- Joins a robot's wrist fork to the output of the reducer that rolls it.
- Datum: the fork's rear face, z = 0, and the roll axis.
- Fork: 256 across; 24 M8 threads on radius 117; one 10 mm spring pin on radius 108; a 72 mm bore with a ball bearing 5 mm below the face, whose outer ring must be held in.
- Reducer output: face at z = 20, hub 200 across. Nine M12 bolts come through it from behind, in three groups on radius 68, and three 10 mm spring pins stand on radius 88.
- The reducer's fixed case begins at z = 30, out to radius 127.
- Drive shafts pass through the middle. Two bought seals, both 62 outside, must keep the fork's oil and the reducer's apart. Joint faces are set with liquid sealant, and threads with locking fluid.
- Torque: 7.0 kNm at peak.
- A mark is needed for zeroing the roll axis.
- Made 1,500 times a year.

Everything here is round and on one axis, so it is a turned ring, 256 across and 26 thick. A 5 mm spigot on the fork side centres it in the 72 mm bore and clamps the bearing. On the other side a recess 6 mm deep takes the reducer's hub, with its floor at z = 20.

One straight bore of 62 holds both seals, one from each end. Each end has a lead-in chamfer of 0.8 mm, as a sharp edge would shave the rubber of the seal that goes in there. At the spigot's end this leaves a face 3.4 mm wide to clamp the bearing.

The fixed case leaves only 4 mm above the flange, so the M8 heads are sunk 10 mm. The nine M12 bolts find threads through the full 20 mm. C45 takes their full preload without inserts.

At 70 kN each and a friction of 0.15 they hold 9 × 70 × 0.15 × 0.068 = 6.4 kNm, short of the peak. The three pins, at about 35 kN each, add 3 × 35 × 0.088 = 9.2. On the fork side, 24 M8 at 25 kN hold 10.5 kNm. A half-round notch in the rim takes the zeroing blade.

CAD program (FreeCAD, mm):

```python
"""Roll flange. Joins the A4 reducer's carrier to the fork, and clamps the A5 shaft's bearing."""

import math
import FreeCAD as App
import Part
from FreeCAD import Vector

LEAD = 0.8  # lead-in chamfer
DOWEL_D, DOWEL_LONG = 10, 24  # the dowels are slotted spring pins ISO 8752, which give by what their two holes are out of line
ZERO_NOTCH = (4, 8)
SLIP = 0.06  # clearance of a spigot or plug


def polar(r, angle):
    return r * math.cos(math.radians(angle)), r * math.sin(math.radians(angle))


def ring(count, r, start=0.0):
    return [polar(r, start + 360 * k / count) for k in range(count)]


def pillars(r, spread, start):
    return [polar(r, start + 120 * k + side * spread) for k in range(3) for side in (-1, 0, 1)]


A4_FACE = 388
FORK_BACK = 368
OUTPUT_R, OUTPUT_T = 128, 26


def spin(profile):
    """Revolves a profile of (radius, height) about the Z axis."""
    points = [Vector(r, 0, z) for r, z in profile]
    face = Part.Face(Part.makePolygon(points + points[:1]))
    return face.revolve(Vector(0, 0, 0), Vector(0, 0, 1), 360)


def drill(body, points, d, low, high):
    return body.cut([Part.makeCylinder(d / 2, high - low, Vector(x, y, low)) for x, y in points])


hub, spigot, floor = 100 + SLIP / 2, 72 / 2 - SLIP / 2, A4_FACE - FORK_BACK
throat = 62 / 2
part = spin([(throat, -5 + LEAD), (throat + LEAD, -5), (spigot - LEAD, -5), (spigot, -5 + LEAD), (spigot, 0),
             (OUTPUT_R - 1, 0), (OUTPUT_R, 1), (OUTPUT_R, OUTPUT_T - 1), (OUTPUT_R - 1, OUTPUT_T),
             (hub + LEAD, OUTPUT_T), (hub, OUTPUT_T - LEAD), (hub, floor), (throat + LEAD, floor), (throat, floor - LEAD)])

# M8 screws to the fork, with their head seats
output_ring = ring(24, 117, 7.5)
part = drill(part, output_ring, 9, -1, OUTPUT_T + 1)
part = drill(part, output_ring, 14, OUTPUT_T - 10, OUTPUT_T + 1)

# M12 threads for the reducer's carrier
part = drill(part, pillars(68, 17, 0), 12, -1, floor + 1)

# dowels to the carrier and to the fork
dowel_deep = DOWEL_LONG / 2 + 1
part = drill(part, ring(3, 88), DOWEL_D, floor - dowel_deep, floor + 1)
part = drill(part, [(108, 0)], DOWEL_D, -1, dowel_deep)

# For the mastering blade, on the +x side of a rim.
part = drill(part, [(OUTPUT_R, 0)], ZERO_NOTCH[0], OUTPUT_T - ZERO_NOTCH[1], OUTPUT_T + 1)

result = part
Part.show(result)
```
